Body of a model servo: gears above, motor and electronics below. Datum: body centre, upper seam z = 0, millimetres.
- Lid: outline 40.8 × 20.1, recess 38.8 × 18.1.
- Cover: lip 39.5 × 18.8, its top at z = -20.1.
- Four 2 mm screws pass at (±18.1, ±7.9).
- Output bearing 10 × 3 at x = -10.4, top at -1.8; up to 117 N sideways.
- Potentiometer below it: 3.0 bush, strap at -11.1, screws at y = ±6.5.
- Motor Ø17 at x = 9.75, face at -4.0: 5.0 boss, M1.6 at y = ±5.6, 3.84 pinion up to 0.1.
- Gear pins Ø2: at x = 1.05 in a bush 3.6 × 1.8, top -1.4; at x = 10.5, from 1.4, its gear resting at 3.3.
- Wheel Ø14.8 round the first pin; a wheel Ø15.7 with an 8 mm hollow round the second.
- Board: top at -22.7, a 1.4 hole and a 1.4 slot at (-0.4, ±6.6).
- Lead grommet at the -x end: neck 6.2 wide, squeezed to 6.0, its top then at z = -19.8.
- 50,000 a year; greasy, dusty.

Nearly every other part locates here, so one moulding holds these seats and no stack of plates adds error. At 50,000 a year a straight-pull mould pays; glass-filled PA6-GF30 gives stiffness.

- A 1.2 mm deck divides gears from motor and thickens to 2.2 mm where the motor is screwed up against it.
- The bearing's seat is 9.96 mm, a press on the outer ring. A relief in its floor keeps the inner ring free, and a 3.1 mm hole there centres the potentiometer.
- The second pin stands above the motor's pinion, so a pedestal, 7.2 mm at its foot, bridges the pinion inside the wheel's hollow. It is cut back for the first wheel. A core through the motor's 5.1 mm hole forms the room beneath.
- That pin's seat is 2.01 mm, snug because its wheel hangs below it.
- Two 1.46 mm pegs grip the board.
- A 1 mm lip enters the lid and a thin skirt laps the cover, against dust.

CAD program (build123d, mm):

```python
"""Middle case. z = 0 is the upper seam. "The floor" is what the servo stands on, 26.7 lower; LEAD_Z counts from it too, FLOOR_Z from the lower seam."""

import math
from collections import namedtuple
from build123d import *

CASE_L = 40.8
CASE_W = 20.1
CASE_R = 1.2
UPPER_SEAM = 26.7  # above the floor
LOWER_SEAM = 5.8  # above the floor
DRAFT = 1.0
LONG_DRAFT = 0.5
WALL = 1.1
INSIDE_R = 0.3
LIP_PLAY = 0.05
SCREW_X = 18.1
SCREW_Y = 7.9
SCREW_HOLE = 2.2
POST_R = 2.0
Gear = namedtuple("Gear", "teeth module shift backlash pressure_angle", defaults=(20,))
BACKLASH = 0.03  # off each tooth
WHEEL_1 = Gear(48, 0.3, -0.4, BACKLASH)
WHEEL_2 = Gear(51, 0.3, -0.4, BACKLASH)
OUTPUT_X = -10.4
MIDDLE_X = OUTPUT_X + 11.45
END_X = MIDDLE_X + 9.45
MOTOR_X = MIDDLE_X + 8.7  # short of the end pin, so that the first wheel comes straight down past that pin's boss
LID_WALL = 1.0
SHOULDER_R = 0.7
EDGE_R = 0.2
LAP_H = 0.8  # height of the cover's lip, which enters so far less the seam's gap
SEAM_GAP = 0.1
SKIRT_T = 0.6
TUB_Z = LOWER_SEAM + LAP_H - UPPER_SEAM  # the face that the cover seats on
LIP_H = 1.0
LIP_T = 1.0
DECK_Z = -1.8
DECK_T = 1.2
PEDESTAL_D = 7.2
PEDESTAL_DRAFT = 3
END_BOSS_D = 3.7
END_PIN_SEAT = 2.01  # snug, since the second wheel hangs below it
PINION_ROOM_Z = 0.6
GEAR_ROOM = 0.3  # round the tips of a wheel
BOSS_WALL = 1.0
BULKHEAD_T = 0.9
BULKHEAD_H = 8
BULKHEAD_X = -0.4
FOOT_T = 1.0  # the board lies against two feet at the lead end and two posts under the bulkhead
FOOT_L = 1.0
END_FOOT = (-18.5, 4.5)
BOARD_POST_D = 2.2
BOARD_POST_Y = 6.6
PEG_D = 1.4  # each post ends in a peg that the board is pushed on
PEG_TIGHT = 0.06
COVER_H = 5.3
FLOOR_Z = WALL - COVER_H
END_PLAY = 0.3
WHEEL_1_Z = -1.4
WHEEL_2_Z = 0.0
HAT_H = 5.3
HAT_T = 2.0
PINION_2_Z = WHEEL_2_Z + HAT_H - HAT_T
BREAK = 0.1
LEAD_IN = 0.3
BUSH_D = 3.6
BUSH_L = 1.8
BUSH_SEAT = BUSH_D - 0.04  # the bush's knurl is drawn plain, at its mean diameter; its crests bite 0.1 deeper
END_PIN_Z = 1.4
Bearing = namedtuple("Bearing", "bore outside width ring")
BEARING = Bearing(6, 10, 3, 0.55)
LOWER_BEARING_Z = DECK_Z - BEARING.width  # the output gear's foot stands here too
RING_TIGHT = 0.04  # each bearing is pressed into its moulding by the outer ring
RELIEF_H = 0.3  # a shoulder touches one ring only
CUP_Z = LOWER_BEARING_Z - RELIEF_H - BOSS_WALL  # underside of the lower bearing's cup
MOTOR_Z = -4.0
MOTOR_BOSS_D = 5.0
MOTOR_SCREW_Y = 5.6
SMALL_SCREW_HOLE = 1.8
POT_H = 4.8
POT_Z = CUP_Z - 0.2 - POT_H  # its mounting strap seats here
POT_SCREW_Y = 6.5
POT_BOSS_D = 3.2
POT_PILOT = 1.35
POT_BUSH_D = 3.0
BOARD_T = 1.0
PAD_T = 2.0
PAD_SQUEEZE = 0.6
BOARD_Z = LOWER_SEAM + FLOOR_Z + PAD_T - PAD_SQUEEZE  # above the floor
NECK = (6.0, 2.6)  # the grommet's notch: its top 1.0 is in the middle case, the rest in the cover
LEAD_Z = 5.6  # low, so that the servo tilts lead first into a panel cut-out of 41.3 x 20.6
TOP = (Align.CENTER, Align.CENTER, Align.MAX)
SCREWS = [(sx * SCREW_X, sy * SCREW_Y) for sx in (-1, 1) for sy in (-1, 1)]
POT_SCREWS = [(OUTPUT_X, side * POT_SCREW_Y) for side in (-1, 1)]
FEET = [(END_FOOT[0], side * END_FOOT[1]) for side in (-1, 1)]
PEGS = [(BULKHEAD_X, side * BOARD_POST_Y) for side in (-1, 1)]


def level(z):
    return Plane.XY.offset(z)


def lean(height, angle=DRAFT):
    return height * math.tan(math.radians(angle))


def tip_d(gear):
    return gear.module * (gear.teeth + 2 + 2 * gear.shift)


def turned(points):
    """The half section of a round piece, from (diameter, height) points."""
    with BuildSketch(Plane.XZ, mode=Mode.PRIVATE) as section:
        Polygon(*[(d / 2, z) for d, z in points], align=None)
    return section.sketch


def room(length, width, post_r, z):
    """The inside of a case part at height z, between its four screw posts."""
    with BuildSketch(level(z), mode=Mode.PRIVATE) as outline:
        Rectangle(length, width)
        with GridLocations(2 * (SCREW_X + post_r), 2 * (SCREW_Y + post_r), 2, 2):
            RectangleRounded(4 * post_r, 4 * post_r, post_r, mode=Mode.SUBTRACT)
    return outline.sketch


def drafted(outline, height, angle=DRAFT, radius=0):
    """An outline extruded up or down, its sides leaning in by the draft (out, if that is negative), its far edges rounded."""
    base = Plane((0, 0, outline.bounding_box().center().Z), z_dir=(0, 0, math.copysign(1, height)))
    prisms = []
    for region in outline.faces():
        with BuildPart(mode=Mode.PRIVATE) as prism:
            extrude(region, abs(height), dir=base.z_dir)
            draft(faces().filter_by(Plane.XY, reverse=True), base, angle)
            if radius:
                fillet(faces().sort_by(Axis(base.origin, base.z_dir))[-1].edges(), radius)
        prisms.append(prism.part)
    return prisms


def top_edges(builder):
    return builder.faces().sort_by(Axis.Z)[-1].edges()


def bearing_seat(relief_h, hole, depth):
    """The room of a bearing in a moulding, from its mouth at z = 0: lead-in, seat, relief for the inner ring, and a hole through the floor."""
    seat, floor = BEARING.outside - RING_TIGHT, BEARING.width + relief_h
    relief = seat - 2 * BEARING.ring
    with BuildPart(mode=Mode.PRIVATE) as bore:
        revolve(turned([(0, 0), (seat + 2 * LEAD_IN, 0), (seat, LEAD_IN), (seat, BEARING.width), (relief, BEARING.width), (relief, floor), (hole, floor), (hole, depth), (0, depth)]))
    return bore.part


def pedestal(boss_z):
    """The bridge over the motor pinion, before it is cored: cut back for the first wheel, with the end pin's boss from boss_z up."""
    top = PINION_2_Z - END_PLAY
    with BuildPart(mode=Mode.PRIVATE) as bridge:
        with BuildSketch(level(DECK_Z)), Locations((END_X, 0)):
            Circle(PEDESTAL_D / 2)
        extrude(amount=top - DECK_Z, taper=PEDESTAL_DRAFT)
        fillet(top_edges(bridge), SHOULDER_R)
        with BuildSketch(level(top)), Locations((MIDDLE_X, 0)):
            Circle(tip_d(WHEEL_1) / 2 + GEAR_ROOM + lean(top - DECK_Z, PEDESTAL_DRAFT))
        extrude(amount=DECK_Z - top, taper=PEDESTAL_DRAFT, mode=Mode.SUBTRACT)
        with BuildSketch(level(boss_z)), Locations((END_X, 0)):
            Circle(END_BOSS_D / 2 + lean(PINION_ROOM_Z - boss_z))
        extrude(amount=PINION_2_Z - boss_z, taper=DRAFT)
    return bridge.part


rim_z, ceiling = LOWER_SEAM + SEAM_GAP - UPPER_SEAM, DECK_Z - DECK_T
lip_l, lip_w = CASE_L - 2 * (LID_WALL + LIP_PLAY), CASE_W - 2 * (LID_WALL + LIP_PLAY)
bush_z, board_top = WHEEL_1_Z - BUSH_L, BOARD_Z + BOARD_T - UPPER_SEAM
with BuildPart() as case:
    with BuildSketch(level(rim_z)):
        RectangleRounded(CASE_L, CASE_W, CASE_R)
    extrude(amount=-rim_z, taper=LONG_DRAFT)
    add(drafted(room(lip_l, lip_w, POST_R + LIP_PLAY, 0), LIP_H, radius=LEAD_IN))
    with BuildSketch(level(DECK_Z)):  # the well of the first two wheels
        add(room(lip_l - 2 * LIP_T, lip_w - 2 * LIP_T, POST_R + LIP_PLAY + LIP_T, 0))
        with Locations((END_X, 0)):
            Circle(tip_d(WHEEL_2) / 2 + GEAR_ROOM)
    extrude(amount=LIP_H - DECK_Z, mode=Mode.SUBTRACT)

    with BuildPart(mode=Mode.SUBTRACT):  # the room for motor, potentiometer and board
        add(drafted(room(CASE_L - 2 * WALL, CASE_W - 2 * WALL, POST_R + BREAK, TUB_Z), ceiling - TUB_Z, LONG_DRAFT, INSIDE_R))
        with BuildSketch(level(rim_z)):
            RectangleRounded(CASE_L - 2 * SKIRT_T, CASE_W - 2 * SKIRT_T, CASE_R - SKIRT_T)
        extrude(amount=TUB_Z - rim_z)
        with BuildSketch(level(MOTOR_Z)):  # the motor's seat
            with Locations((MOTOR_X, 0)):
                Circle(MOTOR_BOSS_D / 2 + BOSS_WALL)
                SlotCenterToCenter(2 * MOTOR_SCREW_Y, SMALL_SCREW_HOLE + 2 * BOSS_WALL, rotation=90)
        extrude(amount=ceiling - MOTOR_Z, mode=Mode.SUBTRACT)
        with BuildSketch(level(MOTOR_Z + BREAK)), Locations((MIDDLE_X, 0)):
            Circle(BUSH_D / 2 + BOSS_WALL)
        extrude(amount=ceiling - MOTOR_Z, mode=Mode.SUBTRACT)
        with BuildSketch(level(ceiling - BULKHEAD_H), mode=Mode.PRIVATE) as bulkhead, Locations((BULKHEAD_X, 0)):
            Rectangle(BULKHEAD_T, CASE_W)
        add(drafted(bulkhead.sketch, BULKHEAD_H, -LONG_DRAFT), mode=Mode.SUBTRACT)
        with BuildSketch(level(CUP_Z)), Locations((OUTPUT_X, 0)):  # the cup of the lower bearing
            Circle(BEARING.outside / 2 + BOSS_WALL)
        extrude(amount=ceiling - CUP_Z, taper=-DRAFT, mode=Mode.SUBTRACT)
        with BuildSketch(level(POT_Z), mode=Mode.PRIVATE) as bosses, Locations((OUTPUT_X, 0)), PolarLocations(POT_SCREW_Y, 2, 90):
            Circle(POT_BOSS_D / 2)
            Rectangle(POT_BOSS_D, BULKHEAD_T, align=(Align.MIN, Align.CENTER))  # a rib ties each to the wall
        add(drafted(bosses.sketch, ceiling - POT_Z, -LONG_DRAFT), mode=Mode.SUBTRACT)
        with BuildSketch(level(TUB_Z), mode=Mode.PRIVATE) as ribs:
            with Locations(*FEET), Locations((-WALL / 2, 0)):
                Rectangle(FOOT_L + WALL, FOOT_T)
            with Locations((BULKHEAD_X, 0)), PolarLocations(BOARD_POST_Y, 2, 90):
                Circle(BOARD_POST_D / 2)
                Rectangle(CASE_W / 2 - BOARD_POST_Y, BULKHEAD_T, align=(Align.MIN, Align.CENTER))
        add(drafted(ribs.sketch, ceiling - TUB_Z, -LONG_DRAFT), mode=Mode.SUBTRACT)
    with BuildSketch(level(TUB_Z)):  # feet, posts and pegs of the board
        with Locations(*FEET):
            Rectangle(FOOT_L, FOOT_T)
        with Locations(*PEGS):
            Circle(BOARD_POST_D / 2)
    extrude(amount=board_top - TUB_Z)
    with BuildPart() as pegs:
        with BuildSketch(level(board_top)), Locations(*PEGS):
            Circle((PEG_D + PEG_TIGHT) / 2)
        extrude(amount=-BOARD_T - LEAD_IN)
        chamfer(pegs.edges().group_by(Axis.Z)[0], LEAD_IN)

    with Locations(Location((OUTPUT_X, 0, DECK_Z), (180, 0, 0))):  # the lower bearing's seat; its floor centres the potentiometer
        add(bearing_seat(RELIEF_H, POT_BUSH_D + 2 * LIP_PLAY, DECK_Z - CUP_Z), mode=Mode.SUBTRACT)
    with BuildSketch(level(POT_Z)), Locations(*POT_SCREWS):
        Circle(POT_PILOT / 2)
    extrude(amount=ceiling + EDGE_R - POT_Z, taper=LONG_DRAFT, mode=Mode.SUBTRACT)

    add(pedestal(PINION_ROOM_Z))
    with BuildSketch(level(MOTOR_Z)), Locations((MOTOR_X, 0)):
        Circle(MOTOR_BOSS_D / 2 + LIP_PLAY)
    extrude(amount=PINION_ROOM_Z - MOTOR_Z, taper=DRAFT, mode=Mode.SUBTRACT)
    with Locations((MOTOR_X, -MOTOR_SCREW_Y, DECK_Z), (MOTOR_X, MOTOR_SCREW_Y, DECK_Z)):
        Cylinder(SMALL_SCREW_HOLE / 2, DECK_Z - MOTOR_Z, align=TOP, mode=Mode.SUBTRACT)
    for x, d, top, bottom in ((MIDDLE_X, BUSH_SEAT, DECK_Z, bush_z), (END_X, END_PIN_SEAT, PINION_2_Z, END_PIN_Z)):
        with Locations((x, 0, top)):
            Cylinder(d / 2, top - bottom, align=TOP, mode=Mode.SUBTRACT)
            Cone(d / 2, d / 2 + LEAD_IN, LEAD_IN, align=TOP, mode=Mode.SUBTRACT)

    for z in (0, TUB_Z):  # the screw holes are cored from both ends
        with BuildSketch(level(z)), Locations(*SCREWS):
            Circle(SCREW_HOLE / 2 + lean(-TUB_Z / 2, LONG_DRAFT) / 2)
        extrude(amount=TUB_Z / 2 - z, taper=LONG_DRAFT, mode=Mode.SUBTRACT)
    with BuildSketch(level(rim_z)), Locations((-CASE_L / 2, 0)):  # the grommet's notch
        Rectangle(4 * WALL, NECK[0])
    extrude(amount=LEAD_Z + NECK[1] / 2 - UPPER_SEAM - rim_z, taper=DRAFT, mode=Mode.SUBTRACT)

result = case.part
```
